A sliding carrier joins a chuck's spiral drive to a bolted gripping jaw; 5,000 a year for slot 1. Depths are from the chuck's face, radii from its axis, in mm.

- Slot: 20 wide, 25 deep. Side ribs from 5 to 15 deep leave a gap of 14. One dot marks its floor.
- Spiral: pitch 8, thread 3.75 thick, crest 20.05 deep, 4 high, mean radius 36.5 to 60.5. With thread middles at radius 41.5, 49.5 and 57.5 here, the gripping jaw's key is centred at 36.9.
- Gripping jaw: 69 long, seated 6 in front of the face. Groove 7.95 wide, 4.3 deep; central cross key 12.67 wide, 3 high. Two M10 screws, 38.1 apart, reach 12.5 below the seat.
- Three carriers close until the gripping jaws touch at 2.5 across.
- Load 7.2 kN, tipping moment 450 Nm; travel 34.
- The carriers in the two other slots have differently placed teeth; mix-ups must show.

Sliding wear on every side and shock at the teeth call for a hard skin on a tough core: a 20MnCr5 forging, milled, case hardened and ground, with the threads protected from the carbon.

The body is 19.97 mm wide. Through grooves 10.03 mm high leave 0.03 mm on the ribs. The 13.6 mm neck leaves 1.8 mm beside the M10 threads, the thinnest place.

Seven teeth at 8 mm spacing keep at least two bearing on the spiral over the 34 mm of travel, and three over most of it. Each is 4 mm thick with a 0.5 mm root fillet. The outer face is curved to R32 and the inner to R66, tighter and flatter than any turn of the spiral, so contact stays near the middle.

A 7.92 mm tongue and a 12.7 mm cross slot locate the gripping jaw. The slot is 4.1 mm deep, so the key never bottoms. The bevelled nose stands 0.5 mm behind the gripping jaw's end, which therefore touches first. One dot underneath matches the slot.

The part in CadQuery (millimetres):

```python
"""Master jaw 1.

x runs outward from the gripping jaw's nose, which is 2.4 mm from the chuck's axis when the key is at radius 36.9.
z = 0 is the chuck's face; depths are negative.
"""

from math import pi, radians, sqrt, tan
import cadquery as cq

SLOTS = (0, 120, 240)
SLOT_W, SLOT_DEPTH = 20, 25
RIB_GAP, RIB_TOP, RIB_BOTTOM = 14, -5, -15
PLAY = 0.03
CAVITY_FLOOR = -20
DOT_D = 2
DOT_PITCH = 3
JAW_DOTS = 62
PITCH = {5: 0.8, 6: 1, 8: 1.25, 10: 1.5}  # metric coarse threads
SCROLL_FACE = CAVITY_FLOOR - 0.05
LEAD = 8
THREAD_H = 4
THREAD_FILLET = 0.5
SPIRAL_R = 33.5
NOSE_R, JOINT_Z = 2.4, 6
JAW_L = 69
JAW_W = 25
BEVEL = 30
NOSE_W = 4.3  # the bevels meet at 2.5 across, so that the smallest bar is still squeezed
SERRATION_DEPTH, SERRATION_PITCH = 1.5, 6
KEY_X = JAW_L / 2
KEY_W = 12.7
KEY_H = 3
TONGUE_W, TONGUE_H, JOINT_CLEAR, JOINT_PLAY, SCREW_SPAN = 7.95, 3.2, 1.1, 0.03, 38.1
JAW_M = 10
SCREW_XS = (KEY_X - SCREW_SPAN / 2, KEY_X + SCREW_SPAN / 2)
MASTER_NOSE, MASTER_END, MASTER_W, NECK_W, GROOVE_CHAMFER = 0.5, 64.5, SLOT_W - PLAY, RIB_GAP - 0.4, 0.25
MASTER_SERRATIONS = [5 - k * SERRATION_PITCH for k in range(4)]
TOOTH_ROOT, TOOTH_TIP, TOOTH_W, JAW_TEETH = CAVITY_FLOOR + THREAD_FILLET, SCROLL_FACE - THREAD_H + THREAD_FILLET, 4, 7
TOOTH_OUT_R, TOOTH_IN_R = 32, 66  # crescents clear the spiral's tightest and flattest turns
TOOTH_Y = LEAD / (2 * pi)  # the spiral is square to the slot on this line
MASTER_TAP, RUN_OUT_W, RUN_OUT_DEPTH = 15.5, 2.65, 0.4  # below the joint face


def core_depth(m, depth):
    """How deep a thread's core hole is drilled."""
    return depth + 2.5 * PITCH[m]


def tapped_hole(m, depth):
    """A blind tapped hole from z = 0 down, with its core hole and drill point."""
    core, drilled = round(m - PITCH[m] + 0.01, 1) / 2, core_depth(m, depth)
    return (
        cq.Workplane("XZ")
        .polyline([(0, 0), (0, -drilled - 0.6 * core), (core, -drilled), (core, -depth), (m / 2, -depth), (m / 2, 0)])
        .close()
        .revolve(360, (0, 0, 0), (0, 1, 0))
    )


def spiral_r(angle):
    return SPIRAL_R + LEAD * angle / 360


def tooth_xs(number):
    """The middles of a master jaw's teeth: each jaw's lie a third of the lead further out."""
    first = spiral_r(SLOTS[number - 1]) - 3.5 * LEAD - NOSE_R
    return [first + k * LEAD for k in range(JAW_TEETH)]


def crescent_tooth(x):
    """A tooth between two arcs, as wide as the jaw."""
    half = MASTER_W / 2
    outer, inner = x + TOOTH_W / 2, x - TOOTH_W / 2

    def arc_end(crest, r, y):
        return (crest - r + sqrt(r**2 - (y - TOOTH_Y) ** 2), y)

    return (
        cq.Workplane("XY", origin=(0, 0, TOOTH_TIP))
        .moveTo(*arc_end(outer, TOOTH_OUT_R, -half))
        .threePointArc((outer, TOOTH_Y), arc_end(outer, TOOTH_OUT_R, half))
        .lineTo(*arc_end(inner, TOOTH_IN_R, half))
        .threePointArc((inner, TOOTH_Y), arc_end(inner, TOOTH_IN_R, -half))
        .close()
        .extrude(TOOTH_ROOT - TOOTH_TIP)
    )


def bevel_x(width):
    return (width - NOSE_W) / 2 * tan(radians(BEVEL))


def serrations(nose, heights):
    """90 degree grooves across a jaw's nose."""
    return (
        cq.Workplane("XZ")
        .pushPoints([(nose, z) for z in heights])
        .polygon(4, 2 * SERRATION_DEPTH)
        .extrude(JAW_W / 2, both=True)
    )


def dot_places(number, x):
    return [(x, (k - (number - 1) / 2) * DOT_PITCH) for k in range(number)]


number = 1

half, shoulder = MASTER_W / 2, MASTER_NOSE + bevel_x(MASTER_W)
jaw = cq.Workplane("XY", origin=(-LEAD, 0, TOOTH_ROOT)).box(
    MASTER_END + LEAD, MASTER_W, JOINT_Z - TOOTH_ROOT, centered=(False, True, False)
)

# tongue
jaw = jaw.union(
    cq.Workplane("XY", origin=(0, 0, JOINT_Z)).box(
        MASTER_END, TONGUE_W - JOINT_PLAY, TONGUE_H, centered=(False, True, False)
    )
)

# crescent teeth
for x in tooth_xs(number):
    jaw = jaw.union(crescent_tooth(x))
jaw = jaw.edges("%CIRCLE").edges(">Z").fillet(THREAD_FILLET)

# bevelled nose
jaw = jaw.intersect(
    cq.Workplane("XY")
    .polyline([(MASTER_NOSE, NOSE_W / 2), (MASTER_NOSE, -NOSE_W / 2), (shoulder, -half), (MASTER_END, -half),
               (MASTER_END, half), (shoulder, half)])
    .close()
    .extrude(SLOT_DEPTH, both=True)
)

# grooves for the slot's ribs
groove_z, groove_h = (RIB_TOP + RIB_BOTTOM) / 2, RIB_TOP - RIB_BOTTOM + PLAY
jaw = jaw.cut(
    cq.Workplane("YZ")
    .pushPoints([(side * half, groove_z) for side in (-1, 1)])
    .rect(MASTER_W - NECK_W, groove_h)
    .extrude(MASTER_END)
)
jaw = jaw.cut(
    cq.Workplane("YZ")
    .pushPoints([(side * half, groove_z + end * groove_h / 2) for side in (-1, 1) for end in (-1, 1)])
    .polygon(4, 2 * GROOVE_CHAMFER)
    .extrude(MASTER_END)
)

# run-outs for the grinding wheel
jaw = jaw.cut(
    cq.Workplane("XY", origin=(0, 0, JOINT_Z))
    .pushPoints([(MASTER_END / 2, side * (TONGUE_W - JOINT_PLAY + RUN_OUT_W) / 2) for side in (-1, 1)])
    .rect(MASTER_END, RUN_OUT_W)
    .extrude(-RUN_OUT_DEPTH)
)

# cross slot
jaw = jaw.cut(
    cq.Workplane("XY", origin=(KEY_X, 0, JOINT_Z - KEY_H - JOINT_CLEAR)).box(
        KEY_W, SLOT_W, SLOT_W, centered=(True, True, False)
    )
)

for x in SCREW_XS:
    jaw = jaw.cut(tapped_hole(JAW_M, TONGUE_H + MASTER_TAP).translate((x, 0, JOINT_Z + TONGUE_H)))
jaw = jaw.cut(serrations(MASTER_NOSE, MASTER_SERRATIONS))
for x, y in dot_places(number, JAW_DOTS):
    dot = cq.Solid.makeCone(DOT_D / 2, 0, DOT_D / 2, pnt=cq.Vector(x, y, TOOTH_ROOT))
    jaw = jaw.cut(cq.Workplane(obj=dot))

result = jaw
```
